A 7.6 kg battery slides sideways into a vehicle until its far end goes under a fixed clamp that nobody can reach. Something must fill the gap under that clamp and guide the pack in.

- The clamp's lip has a flat underside, 90 mm wide and 15 mm deep in the sliding direction.
- The lip reaches into a recess in the pack's end, 100 mm wide. The recess floor passes 2.5 mm below the lip.
- The pack arrives from the lip's free edge and may ride slightly high.
- In a 4 g shock this end of the pack pushes up with about 150 N.
- The pack is drawn out and pushed back at every battery change.
- One per vehicle, 100 a year.

What is needed is a small wedge that the pack can slide under. Rubber would grip the pack and be dragged off, so I use hard ASA, bonded to the lip. For 100 pieces a year it is printed, lying on its flat back.

It is 12 mm deep and 86 mm wide, inside both the lip and the recess. At the entry edge it is only 1 mm thick, which with 0.2 mm of glue leaves 1.3 mm for a pack that rides high. It then ramps up over 7 mm, at about 8°, to 2 mm.

The last 5 mm are flat and hold the pack down. There the shock load is spread over 5 x 86 mm, or 150 / 430 = 0.35 MPa, which is little for the plastic.

A flat of 2.5 mm would fill the gap exactly, and the glue adds another 0.1 to 0.2 mm, so the pack would jam under it. The flat is therefore 2 mm thick. That frees 0.5 mm, of which the glue leaves at least 0.3 mm for the tolerances of print and clamp. A shock can lift the pack's end by whatever play remains. If the first pack still binds, shims under the clamp's foot raise the lip, before the vehicle is closed over it.

The model, in build123d:

```python
"""Clamp shoe, bonded under the far clamp's lip. The lip's underside is z = 0, and the pack slides in toward +x, under the ramp."""

import math
from build123d import *

PAD_T = 2.5  # the gap between the lip and the pack
SHOE_T = PAD_T - 0.5  # the rest is for the glue and the tolerances
GRIP = (20, 100, 24)


def path(points, closed=False):
    """Lines through (u, v) points; a third number rounds that corner."""
    spots, edges, ends = [Vector(p[0], p[1]) for p in points], [], []
    for k, p in enumerate(points):
        radius, here = (p[2] if len(p) > 2 else 0), spots[k]
        if not radius:
            ends.append((here, here))
            continue
        back, on = (spots[k - 1] - here).normalized(), (spots[(k + 1) % len(spots)] - here).normalized()
        half = math.acos(back.dot(on)) / 2
        ends.append((here + back * (radius / math.tan(half)), here + on * (radius / math.tan(half))))
        edges.append(Edge.make_three_point_arc(ends[-1][0], here + (back + on).normalized() * (radius / math.sin(half) - radius), ends[-1][1]))
    return edges + [Edge.make_line(a[1], b[0]) for a, b in zip(ends, ends[1:] + ends[:closed]) if (a[1] - b[0]).length > 1e-6]


def outline(*points):
    face = Face(Wire.combine(path(points, True))[0])
    return face if face.normal_at().Z > 0 else -face


CLAMP_HALF = GRIP[1] / 2 - 5

with BuildPart() as shoe:
    with BuildSketch(Plane.XZ):
        add(outline((-6, 0), (-6, -1), (1, -SHOE_T), (6, -SHOE_T), (6, 0)))
    extrude(amount=CLAMP_HALF - 2, both=True)

result = shoe.part
```
